- An earthed screen cast into the epoxy of a 33 kV transformer bushing. It keeps the electric field off the edge of the hole where the bushing passes the steel cover.
- Datum: the cover's top face and the bushing's axis. The cover is 5 mm thick, its hole 90 mm.
- A 25 mm copper conductor runs along the axis. Keep 20 mm of epoxy round it.
- The epoxy is 86 mm across down to 10 mm below the datum, then tapers to 48 mm at 105 mm below. Above the cover, a well with its floor at +14 mm surrounds a 70 mm collar. Keep at least 2 mm of epoxy over the screen everywhere.
- A 3 mm brass wire, soldered to the screen, leads out radially at +8 mm to earth.
- Voltage: 170 kV impulse between conductor and screen.
- No mechanical load after casting.
- Three per transformer, 900 a year.

Between the epoxy and the cover's hole there is a gap of only 2 mm, next to a cut steel edge. Without a screen the field would crowd into that gap. An earthed ring inside the epoxy ends the field before it gets there.

The ring must overlap the hole's edge both ways, so it runs from 22 mm below the cover's top to 11.5 mm above. That leaves 2.5 mm of epoxy under the well's floor.

The bore is 66 mm, which puts 20.5 mm of epoxy round the conductor. On average that is 170 / 20.5 = 8.3 kV/mm at impulse. The outside is 72 mm, well inside the epoxy's taper.

The 3 mm wall lets me round the edges of both rims to 1.2 mm. A sharp rim would gather the field that the ring is there to spread.

Brass takes solder, so the wire goes into a 3.1 mm hole in the side. I turn the ring from tube and tumble it to remove burrs.

The part in CadQuery (millimetres):

```python
"""Bushing screen."""

import cadquery as cq

SCREEN, SCREEN_BORE, SCREEN_R = (72, -22, 11.5), 66, 1.2
SCREEN_LEAD_HOLE = 3.1
SCREEN_LEAD_Z = 8


def screen_ring():
    d, start, end = SCREEN
    return (
        cq.Workplane("XY", origin=(0, 0, start))
        .circle(d / 2)
        .circle(SCREEN_BORE / 2)
        .extrude(end - start)
        .edges("%CIRCLE")
        .fillet(SCREEN_R)
    )


lead_hole = (
    cq.Workplane("YZ", origin=(SCREEN[0] / 2, 0, SCREEN_LEAD_Z))
    .circle(SCREEN_LEAD_HOLE / 2)
    .extrude(-(SCREEN[0] - SCREEN_BORE))
)

result = screen_ring().cut(lead_hole)
```
